This hand-gripped housing carries a dispenser's nozzle and locks the spout to the pump. Datum: the pump's flat front face, about 28 mm wide, and its lower edge.

- Ears on the face: three a side, 9 to 11 mm from centre, 3 mm high, starting 2.7, 10.7 and 18.7 mm up, each with a 3 mm gap behind. The housing drops 4 mm to hook in.
- Carrier wall, its guide: 20.2 mm wide, 17 to 20.6 mm out. Its top, 11 mm wide and 25.2 mm up, is the lower stop. A stop bar later fills the guide's lowest 5.9 mm.
- Nozzle: Ø6, axis 104.5 mm out, top 11.7 mm up; two 0.6 mm side barbs rest 8.9 mm up. Its Ø3 tube peaks at 27.2 mm.

Loads: 20 N down at the nozzle, 73 N outward from the carrier. Reagent drips; autoclave, 121 °C. 20,000 a year.

The housing must hook on within 4 mm of travel and carry the nozzle far out. I mould it in PP, which bears reagent drips and 121 °C.

Six lugs, 3 mm high, sit 0.1 mm behind the ears. The ears stand 5 mm apart, so a raised lug passes between them. Inside, a groove guides the housing on the carrier wall.

A knock makes 20·104.5 = 2.1 N·m, or 52 N on each upper lug, 20 mm above the lower edge. Loaded 2 mm from its root, a lug 2.75 mm thick bends at 52·2/(3·2.75²/6), about 28 MPa. That is high for PP and must be tested. If the carrier's 73 N acts at the same moment, each upper lug takes up to 52 + 73/2 = 88 N, about 47 MPa, and PP yields near 30 MPa. As drawn, the upper lugs are too weak for both loads at once. Before the mould is cut, make these two 5.8 mm high, 0.8 mm further down and 2 mm further up: that gives 88·2/(5.8·2.75²/6), about 24 MPa, and raised they still clear the ears by 0.2 mm. Test them under both loads.

The arm is a 1.7 mm shell, open below for the mould's core. It narrows from 28 to 10 mm as the bending falls. Ledges catch the nozzle's barbs, and ribs 0.5 mm proud give the fingers hold. A 3 mm slot runs along the crown's outer end.

The part in FreeCAD (millimetres):

```python
"""Spout housing. The pump's front face lies at y = -27, its lower edge at z = 29.3; the spout points to -y."""

import FreeCAD as App
import Part
from FreeCAD import Vector
from math import radians, tan

PLAY = 0.2  # a side, between mouldings
DRAFT_ANGLE = 0.7
DRAFT = tan(radians(DRAFT_ANGLE))
OUTLET_Y, OUTLET_Z = -8, 49
BOSS_W, BOSS_Y, BOSS_Z, BOSS_TOP = 13.8, -27, 29.3, 62.8
EAR_ZS = (32, 40, 48)
EAR_H = 3
EAR_X = 9
EAR_Y = -30
VALVE_L = 33
TIP_Y, BEND_R, BEND_Z, BEND_W = -131.5, 22, 39, 4.9
ARM_WIDTHS = (BOSS_W, 13.3, 12.8, 12.3, 11.7, 11, 10.2, 9.2, 8, 6.6, 5.4, BEND_W)  # half widths at even steps, from the boss to the bend
ARM_DEPTHS = (36, 36, 36, 36, 36, 35, 32, 27, 22, 18, 16, 15)
UNDERSIDE = [(-64.5, BOSS_Z), (-70.5, 37.7), (-77, 44), (-85.5, 48.8), (-97, 51.7), (-110, 52.3), (-118, 51.6), (-123.5, 48.6), (-126.3, 43), (-127, 38)]
ARM_Y, LUG_Y = BOSS_Y - 0.15, EAR_Y + 0.1
ARM_WALL, COLLAR_W, COLLAR_Z, COLLAR_H = 1.7, 5.5, 34.5, 6
WINDOW_W, WINDOW_Y, WINDOW_Z = 3, -94, 44
GRIP_Y, GRIP_PITCH, GRIP_Z, GRIP_TOPS = -29.5, 3, 31.5, (49.5, 49, 48.5, 48, 47, 46, 45, 43.5, 41.5, 39, 36.5, 34)
GUIDE_X = 8.3
GUIDE_TIP = 10.1
GUIDE_T = 3.6
COUPLING_Y = OUTLET_Y - VALVE_L
COUPLING_FLANGE = 3
SPIGOT_D = 7
CARRIER_Y = COUPLING_Y - COUPLING_FLANGE
CARRIER_FLOOR = 43
CARRIER_CREST = OUTLET_Z + SPIGOT_D / 2 + 2
NOZZLE_D = 6
NOZZLE_Z = 15.5
NOZZLE_L = 25.5
NOZZLE_BARB = 0.6
LEDGE_Z = 38.2
NOZZLE_TOP = NOZZLE_Z + NOZZLE_L
TUBE_D = 3


def bar(xs, ys, zs):
    return Part.makeBox(*(abs(b - a) for a, b in (xs, ys, zs)), Vector(min(xs), min(ys), min(zs)))


def rib(xs, ys, root, tip):
    """A flat rib or core with draft, xs by ys at its root."""
    outlines = []
    for z, inset in ((root, 0), (tip, abs(tip - root) * DRAFT)):
        x1, x2 = min(xs) + inset, max(xs) - inset
        y1, y2 = min(ys) + inset, max(ys) - inset
        outlines.append(Part.makePolygon([Vector(x1, y1, z), Vector(x2, y1, z), Vector(x2, y2, z), Vector(x1, y2, z), Vector(x1, y1, z)]))
    return Part.makeLoft(outlines, True, True)


def slot(start, end, radius, normal):
    """A slot's outline, from one arc's centre to the other's."""
    along = (end - start).normalize() * radius
    side = normal.cross(along)
    return Part.Wire([
        Part.LineSegment(start - side, end - side).toShape(),
        Part.Arc(end - side, end + along, end + side).toShape(),
        Part.LineSegment(end + side, start + side).toShape(),
        Part.Arc(start + side, start - along, start - side).toShape(),
    ])


def outward(y, z):
    """Lays a piece's z along the spout."""
    return App.Placement(Vector(0, y, z), App.Rotation(Vector(1, 0, 0), 90))


def arch(half_width, depth, inset=0):
    """The spout's section, its crown at the origin: a half round on two legs that spread."""
    r, foot = half_width - inset, half_width - inset + (depth - half_width) * 1.5 * DRAFT
    left, right = Vector(-r, -half_width, 0), Vector(r, -half_width, 0)
    crown = Part.Arc(left, Vector(0, -inset, 0), right).toShape()
    legs = Part.makePolygon([right, Vector(foot, -depth, 0), Vector(-foot, -depth, 0), left])
    return Part.Wire([crown] + legs.Edges)


def guide_groove(top):
    """What the carrier's cross wall runs in."""
    tip = GUIDE_TIP + PLAY + (CARRIER_FLOOR - BOSS_Z) * DRAFT
    return rib((-tip, tip), (CARRIER_Y + 0.35, CARRIER_Y - GUIDE_T - 0.35), BOSS_Z, top)


def spout_form(inset):
    """The housing's body, inset from the outside: the arm and its bend."""
    front = TIP_Y - BEND_W
    root, bend = Vector(0, ARM_Y, BOSS_TOP), Vector(0, front + BEND_R, BEND_Z + BEND_R)
    crowns = [root + (bend - root) * (k / (len(ARM_WIDTHS) - 1)) for k in range(len(ARM_WIDTHS))]
    sections = [arch(half_width, depth + inset / 2, inset).transformed(outward(p.y, p.z).toMatrix()) for p, half_width, depth in zip(crowns, ARM_WIDTHS, ARM_DEPTHS)]
    arm = Part.makeLoft(sections, True, False, False, 8)
    elbow = Part.Face(sections[-1]).revolve(Vector(0, bend.y, BEND_Z), Vector(1, 0, 0), 90)
    return arm.fuse(elbow).removeSplitter()


def under_spout():
    """All that lies below the housing's rim."""
    points = [Vector(0, y, z) for y, z in UNDERSIDE]
    spline = Part.BSplineCurve()
    spline.interpolate(points)

    # the fillet at the spline's foot touches both the spline and the flat rim
    radius = 3
    low, high = spline.FirstParameter, spline.parameter(points[1])
    for _ in range(50):
        u = (low + high) / 2
        start, along = spline.getD1(u)
        along.normalize()
        centre = start + Vector(0, along.z, -along.y) * radius
        if centre.z < BOSS_Z + radius:
            low = u
        else:
            high = u
    end = Vector(0, centre.y, BOSS_Z)
    middle = centre + (start + end - centre * 2).normalize() * radius

    rest = Part.makePolygon([
        points[-1],
        Vector(0, UNDERSIDE[-1][0] - 0.25, COLLAR_Z),
        Vector(0, -200, COLLAR_Z),
        Vector(0, -200, -20),
        Vector(0, 20, -20),
        Vector(0, 20, BOSS_Z),
        end,
    ])
    outline = Part.Wire([spline.toShape(u, spline.LastParameter)] + rest.Edges + [Part.Arc(end, middle, start).toShape()])
    return Part.Face(outline).translated(Vector(-60, 0, 0)).extrude(Vector(120, 0, 0))


def collar_form(half_width, height):
    """The housing's end round the nozzle: round in front, square behind."""
    outlines = []
    for z, inset in ((COLLAR_Z, 0), (COLLAR_Z + height, height * DRAFT)):
        r, rear = half_width - inset, TIP_Y + 8 - inset
        left, right = Vector(-r, TIP_Y, z), Vector(r, TIP_Y, z)
        nose = Part.Arc(left, Vector(0, TIP_Y - r, z), right).toShape()
        back = Part.makePolygon([right, Vector(r, rear, z), Vector(-r, rear, z), left])
        outlines.append(Part.Wire([nose] + back.Edges))
    return Part.makeLoft(outlines, True, True)


def barb_recess(reach):
    """The nozzle's barbs catch on its floor, in both sides of the collar."""
    half = NOZZLE_D / 2 + NOZZLE_BARB + PLAY
    return bar((-half, half), (TIP_Y - 0.4, reach), (LEDGE_Z, NOZZLE_TOP + 0.1))


grips = []
for k, top in enumerate(GRIP_TOPS):
    x, y = -(BOSS_W + 2), GRIP_Y - k * GRIP_PITCH
    outline = slot(Vector(x, y, GRIP_Z + 0.7), Vector(x, y, top - 0.7), 0.7, Vector(1, 0, 0))
    grips.append(Part.Face(outline).extrude(Vector(2 * (BOSS_W + 2), 0, 0)))
grips = Part.makeCompound(grips).common(spout_form(-0.5))

pieces = []
for side in (1, -1):
    pieces.append(rib((side * (GUIDE_X - 0.1), side * BOSS_W), (CARRIER_Y + 1.6, CARRIER_Y - GUIDE_T - 1.6), BOSS_TOP, BOSS_Z - 1))  # guide for the carrier
    pieces.extend([bar((side * (EAR_X + PLAY), side * BOSS_W), (BOSS_Y, LUG_Y), (z, z + EAR_H)) for z in EAR_ZS])  # lugs
    for front, foot in ((NOZZLE_D / 2 - 0.15, COLLAR_Z - 1), (1.3, NOZZLE_TOP + 0.1)):  # lips behind and above the nozzle
        pieces.append(rib((side * (TUBE_D / 2 + 0.1), side * BOSS_W), (TIP_Y + front, UNDERSIDE[-1][0] + 0.2), BOSS_TOP - 3, foot))
inside = pieces[0].multiFuse(pieces[1:]).cut(guide_groove(BOSS_TOP))
inside = inside.fuse(rib((-5.5, 5.5), (CARRIER_Y - 1.1, CARRIER_Y - GUIDE_T + 1.1), BOSS_TOP, CARRIER_CREST))  # lower stop
inside = inside.removeSplitter()

housing = spout_form(0).multiFuse([grips, collar_form(COLLAR_W, COLLAR_H)]).removeSplitter()
for room in (spout_form(ARM_WALL), collar_form(NOZZLE_D / 2 + 0.15, NOZZLE_TOP + 0.1 - COLLAR_Z)):
    housing = housing.cut(room.cut(inside))
housing = housing.cut(under_spout())
housing = housing.cut(barb_recess(UNDERSIDE[-2][0]))

window_end = WINDOW_Y - WINDOW_W / 2
window = Part.makeLoft([
    slot(Vector(0, 2 * TIP_Y - window_end, z), Vector(0, window_end, z), WINDOW_W / 2 + (z - WINDOW_Z) * DRAFT, Vector(0, 0, 1))
    for z in (WINDOW_Z, BOSS_TOP)
], True, True)
housing = housing.cut(window)
housing = housing.cut(Part.makeCylinder(WINDOW_W / 2, 10, Vector(0, TIP_Y, WINDOW_Z), Vector(0, -1, 0)))

result = housing.removeSplitter()
Part.show(result)
```
